Two small wheels keep a greenhouse robot from tipping forward, and each hangs on a swinging arm, 80 a year in all. The arm turns on a bush of 14 mm outside diameter and 15 mm length, in a fork slot 16 mm wide; the wheel's M10 bolt lies 120 mm ahead of the pivot and 5 mm below it, and the wheel's middle is 29.5 mm to one side of the arm's. A 16 mm spring presses down 90 mm ahead of the pivot, on a seat 3 mm above it; the block overhead has its underside 20 mm above the pivot, from 64 mm ahead to 40 mm behind, and must stop the arm both at rest and after the wheel has risen about 15 mm, where the wheel bears 500 N.

Every feature lies in one side view, so the arm is a flat profile: laser-cut from 15 mm 6061 plate, with the bolt's hole drilled and the bush's seat drilled and reamed. At 15 mm it fills the fork's slot with 0.5 mm of play on each side.

The outline does the stopping. A tail behind the pivot rises to 20 mm and rests on the block's underside. Ahead, the top edge lies at 12 mm, so it meets the block's edge 64 mm out after 7°, when the wheel has risen 14.6 mm.

The spring stands in an 18 mm wide notch, near the pivot's level, so its foot moves almost straight up and it stays upright. Under the notch at least 22 mm of depth remain. At its inner end 500 N at 39 mm bends with 19.5 N m, or 16 MPa, and the wheel's offset adds about 13 MPa of shear. Both are small for 6061-T6.

CAD program (FreeCAD, mm):

```python
"""Castor arm. The spring stands in a notch, near the pivot's level, so that it stays upright through the swing."""

import math

import FreeCAD as App
import Part
from FreeCAD import Vector

SMALL_WHEEL = 150
SMALL_Y = -20
CASTOR_Z = (100, 225)
ARM_T = 15
PIVOT = (100, 80)
SPRING_Y = 10
SPRING_Z = 83
PIVOT_BUSH = 14
SPRING_D = 16


def mirrored(half):
    return half + [(-u, *rest) for u, *rest in reversed(half)]


def shape(corners, x):
    """A closed outline across the x axis; the third value rounds that corner."""
    points = [Vector(x, u, v) for u, v, _ in corners]
    arcs = []
    for i, (_, _, radius) in enumerate(corners):
        corner = points[i]
        back = (points[i - 1] - corner).normalize()
        ahead = (points[(i + 1) % len(points)] - corner).normalize()
        half = back.getAngle(ahead) / 2
        reach = radius / math.tan(half)
        inward = (back + ahead).normalize()
        middle = corner + inward * (radius / math.sin(half) - radius)
        arcs.append((corner + back * reach, middle, corner + ahead * reach))
    edges = []
    for i, (start, middle, end) in enumerate(arcs):
        edges.append(Part.LineSegment(arcs[i - 1][2], start).toShape())
        edges.append(Part.Arc(start, middle, end).toShape())
    return Part.Face(Part.Wire(edges))


def hole(place, d):
    return Part.makeCylinder(d / 2, ARM_T, Vector(-ARM_T / 2, *place), Vector(1, 0, 0))


eye, top, stop = (SMALL_Y - PIVOT[0], SMALL_WHEEL / 2 - PIVOT[1]), 12, CASTOR_Z[0] - PIVOT[1]
notch = [(SPRING_Y - PIVOT[0] + u, *rest) for u, *rest in mirrored([(SPRING_D / 2 + 3, top, 2), (SPRING_D / 2 + 1, SPRING_Z - PIVOT[1], 1)])]
outline = [
    (eye[0] - 15, -22, 14),
    (12, -15, 20),
    (37, 6, 6),
    (37, stop, 2),
    (24, stop, 2),
    (18, top + 4, 6),
    (-14, top + 4, 20),
    (-40, top, 20),
    *notch,
    (eye[0] - 15, top, 14),
]
piece = shape(outline, -ARM_T / 2).extrude(Vector(ARM_T, 0, 0))
piece = piece.cut(hole((0, 0), PIVOT_BUSH))
piece = piece.cut(hole(eye, 10.2))

result = piece
Part.show(result)
```
